Four cable legs leave a network plug together, and this part anchors and protects them there. Millimetres from the head's rear face (y, positive away from the plug) and the bundle's axis.
- Legs: 4.2 across, PVC jackets, two by two at 4.2 pitch, pressed together.
- Groove in the two halves of the head: 14.4 x 9.8, y -3.9 to -1.7. Opening behind it: 10.0 x 9.8.
- Rear face: 18.6 wide, 5.75 above the axis and 5.85 below.
- A pull strap passes 6.05 above the axis, from y 0.6 on.
- A braided sleeve, 11.2 outside, starts here and is held by shrink tube.
- Any one leg may be tugged with 80 N, the whole cable with 125 N. Air to 70 °C, flame retardant.
- Quantity: 50,000 a year.

Pushing four legs through a finished grommet would leave gaps and no grip, so TPU is moulded round them and bonds to the PVC. The bond is 11.8 mm long. One leg exposes about 8.2 mm of its outline, so an 80 N tug gives 80/97 = 0.8 MPa, to be proved by pull tests.

A flange 14 x 9.8 mm and 2 mm thick lies in the head's groove. It bears on about 2 mm at each side, 39 mm² in all, so the cable's 125 N gives 125/39 = 3.2 MPa. The 9.8 mm square neck fills the opening.

Outside, a collar 14 x 11.4 mm covers the opening and stays 0.35 mm under the pull strap. Behind it a round tail, 11.3 mm across and 6 mm long, matches the sleeve, so the shrink tube lies smoothly over both.

The grooves between the legs face all four ways, so the tool needs two side slides as well as its halves.

The part in CadQuery (millimetres):

```python
"""QSFP boot. The head's rear face is at y = 72.4, the bundle's axis at z = 4.25."""

import cadquery as cq

QSFP = dict(head_y=(52.4, 72.4))  # SFF-8661 module
JOINT_Z = 4.25  # the shells meet on the cable's axis
PLAY = 0.05
FLANGE_Y, FLANGE_WIDE, BOOT_NECK = (68.6, 70.6), 14, 9.8
COLLAR_LONG, COLLAR_HIGH, COLLAR_R, TAIL_LONG = 2, 11.4, 3, 6
LEG_D = 4.2
SLEEVE_D = 11.2
LOBE_TOUCH = 1.6


def span(pair):
    return pair[1] - pair[0]


def across(y):
    """The plane square to the cable's axis at y; its normal points along the cable."""
    return cq.Plane(origin=(0, y, JOINT_Z), xDir=(1, 0, 0), normal=(0, 1, 0))


def bundle_section():
    """Four legs that lie two by two, pressed together; the boot fills the grooves between them."""
    return (
        cq.Sketch()
        .rect(LEG_D + LOBE_TOUCH, LEG_D + LOBE_TOUCH)
        .rarray(LEG_D, LEG_D, 2, 2)
        .circle(LEG_D / 2)
        .reset()
        .clean()
    )


rear = QSFP["head_y"][1]

# the tail for the shrink tube; then flange, neck and collar
boot = cq.Workplane(across(rear + COLLAR_LONG)).circle(SLEEVE_D / 2 + PLAY).extrude(TAIL_LONG)
for wide, high, r, ys in ((FLANGE_WIDE, BOOT_NECK, 1, FLANGE_Y), (BOOT_NECK, BOOT_NECK, 1, (FLANGE_Y[1], rear)),
                          (FLANGE_WIDE, COLLAR_HIGH, COLLAR_R, (rear, rear + COLLAR_LONG))):
    section = cq.Sketch().rect(wide, high).vertices().fillet(r).reset()
    boot = boot.union(cq.Workplane(across(ys[0])).placeSketch(section).extrude(span(ys)))

bundle = cq.Workplane(across(FLANGE_Y[0])).placeSketch(bundle_section()).extrude(rear)
result = boot.cut(bundle)
```
